Design the joint between a landing leg and the cross tube that keeps the legs from spreading. The two axes meet at the datum. The leg is an anodised aluminium tube of 28 mm, leaning 12 degrees from upright, outward toward the ground. The cross tube is level, 18 mm in diameter, comes from the inner side and ends 20 mm short of the datum. The joint slides down the straight leg from above and must then hold at any height, without holes in either tube. In a hard landing the cross tube pulls with 200 N. Mud and rain are normal. 800 a year.

Neither tube may be drilled, so I grip both with one split block. Acetal bends enough to close on them, doesn't mark their anodising and doesn't rot. It is milled from plate, 34 mm thick and 62 mm long on the leg.

The leg bore runs through at 12 degrees. The cross tube's bore is 32 mm deep and stops at a floor 20 mm from the leg's axis. A 1.5 mm slit runs from the leg bore through the branch, so two M4 screws close both bores together. They stand 28 mm from the datum and 13.5 mm above and below the cross tube's axis, which clears that tube by 2 mm.

With 1 kN on each screw, shared equally between the tubes, and a friction of 0.15, the cross tube holds about 300 N at first. But acetal creeps, and within months about half of that grip is gone: 150 N is too little for the 200 N pull. So each screw must be set to 1.5 kN, which gives 450 N new and leaves about 225 N, and be tightened again after the first day and at each service. Shallow seats of 10 mm take the washers.

The part in build123d (millimetres):

```python
"""Tee clamp. Lies flat, its branch toward -x. Two screws across the slit draw it shut on leg and cross tube."""

import math
from build123d import *

CLEAR = {3: 3.4, 4: 4.5, 5: 5.5, 6: 6.6}
LEG_D = 28
LEG_SPLAY = 12
SOCKET_W = 34
CROSS_D = 18
TEE_L, TEE_BRANCH, TEE_H, TEE_WEB, TEE_FLOOR, TEE_SLIT, TEE_SCREW = 62, 52, 38, 31, 20, 1.5, (-28, 13.5)
TEE_SEAT_D, TEE_SEAT = 10, 1
SIN_LEG, COS_LEG = math.sin(math.radians(LEG_SPLAY)), math.cos(math.radians(LEG_SPLAY))
UP = (0, 0, 1)
HANGING = (Align.CENTER, Align.CENTER, Align.MAX)


def drill(points, out, d, depth, point=False, lead=0.0):
    """Holes from a face that looks along out, with the drill's point or a lead-in."""
    mouths = [Plane(p, z_dir=out) for p in points]
    with Locations(*mouths):
        Cylinder(d / 2, depth, align=HANGING, mode=Mode.SUBTRACT)
        if lead:
            Cone(d / 2, d / 2 + lead, lead, align=HANGING, mode=Mode.SUBTRACT)
    if point:
        with Locations(*[m.offset(-depth) for m in mouths]):
            Cone(0, d / 2, d / 2 * math.tan(math.radians(20)), align=HANGING, mode=Mode.SUBTRACT)


def outline(points):
    """A flat face through (x, y) or (x, y, corner radius)."""
    with BuildSketch(mode=Mode.PRIVATE) as face:
        Polygon(*[p[:2] for p in points], align=None)
        for x, y, radius in (p for p in points if len(p) > 2):
            fillet(face.vertices().sort_by_distance((x, y, 0))[0], radius)
    return face.sketch


def on_leg(down, out=0.0):
    """x and y (up) from the datum, where the axes meet, for a place down the leg and out from its axis."""
    return (down * SIN_LEG + out * COS_LEG, -down * COS_LEG + out * SIN_LEG)


half = SOCKET_W / 2
top, bottom = on_leg(-TEE_L / 2), on_leg(TEE_L / 2)
along_leg = Plane((*bottom, 0), x_dir=(COS_LEG, SIN_LEG, 0), z_dir=(*on_leg(1), 0))
with BuildPart() as tee:
    extrude(outline([on_leg(-TEE_L / 2, half), on_leg(-TEE_L / 2, -half), (-TEE_WEB, TEE_H / 2, 8), (-TEE_BRANCH, TEE_H / 2, 2), (-TEE_BRANCH, -TEE_H / 2, 2),
                     (6 - TEE_WEB, -TEE_H / 2, 8), on_leg(TEE_L / 2, -half), on_leg(TEE_L / 2, half)]), half, both=True)
    fillet(tee.edges().filter_by(Axis((0, 0, 0), along_leg.z_dir)).filter_by(lambda e: e.length > TEE_L - 1 and e.center().X > 0), 15)
    drill([along_leg.origin], along_leg.z_dir, LEG_D, TEE_L)
    drill([(-TEE_BRANCH, 0, 0)], (-1, 0, 0), CROSS_D, TEE_BRANCH - TEE_FLOOR)
    drill([(TEE_SCREW[0], s * TEE_SCREW[1], half) for s in (1, -1)], UP, CLEAR[4], SOCKET_W)
    for k in (1, -1):
        drill([(TEE_SCREW[0], s * TEE_SCREW[1], k * half) for s in (1, -1)], (0, 0, k), TEE_SEAT_D, TEE_SEAT)
    extrude(outline([top, on_leg(-TEE_L / 2, -2 * TEE_BRANCH), on_leg(TEE_L / 2, -2 * TEE_BRANCH), bottom]), TEE_SLIT / 2, both=True, mode=Mode.SUBTRACT)

result = tee.part
```
